A satellite patch antenna, 30 mm square, needs a conducting surface beneath it that reaches past its edges and screens it from the electronics below. It will lie on a flat plastic deck inside a drone's dome, located by two tapered pins, 1.85 mm across at the foot, at (15.9, -15.9) and (-15.9, 15.9) mm from the centre, with the antenna glued on top. The dome leaves 27 mm from the centre to each side. The only load is the antenna's 20 g, and 20,000 pieces a year are wanted.

The job is electrical, so the part can be as thin as it stays flat: 0.4 mm of aluminium 5052-H32, supported by the deck and glued to it.

I make it as large as the dome comfortably allows, an octagon 49 mm over the axis faces and 51 mm over the diagonals with 5 mm corners. It stands out 9.5 mm past the antenna on each side and stays 2.5 mm clear of the dome.

Two 2 mm holes drop over the pins with less than 0.1 mm of play all round at the foot. They lie on one diagonal and clear of the antenna's rounded corners.

A compound die strikes holes and outline in one blow, which keeps the sheet flat and the holes true to the edge.

CAD program (build123d, mm):

```python
"""Ground plane. Lies under the satellite antenna."""

from math import sqrt
from build123d import *

ARM_TURNS = (225, 315, 45, 135)
DECK = (23.5, 25, 4)
GROUND_PLANE = (24.5, 25.5, 5, 0.4)
GROUND_HOLE = 2


def octagon_corners(half, diag):
    side = diag * sqrt(2) - half
    return [(half, -side), (half, side), (side, half), (-side, half), (-half, side), (-half, -side), (-side, -half), (side, -half)]


def octagon(half, diag, corner):
    with BuildSketch() as outline:
        Polygon(*octagon_corners(half, diag), align=None)
        fillet(outline.vertices(), corner)
    return outline.sketch


def diagonal(radius, side=0.0):
    """Four places, one toward each arm."""
    return [Rot(0, 0, turn) * Pos(radius, side) for turn in ARM_TURNS]


GROUND_PINS = diagonal(DECK[1] - 2.5)[1::2]

with BuildPart() as plane:
    with BuildSketch():
        add(octagon(*GROUND_PLANE[:3]))
        with Locations(*GROUND_PINS):
            Circle(GROUND_HOLE / 2, mode=Mode.SUBTRACT)
    extrude(amount=GROUND_PLANE[3])

result = plane.part
```
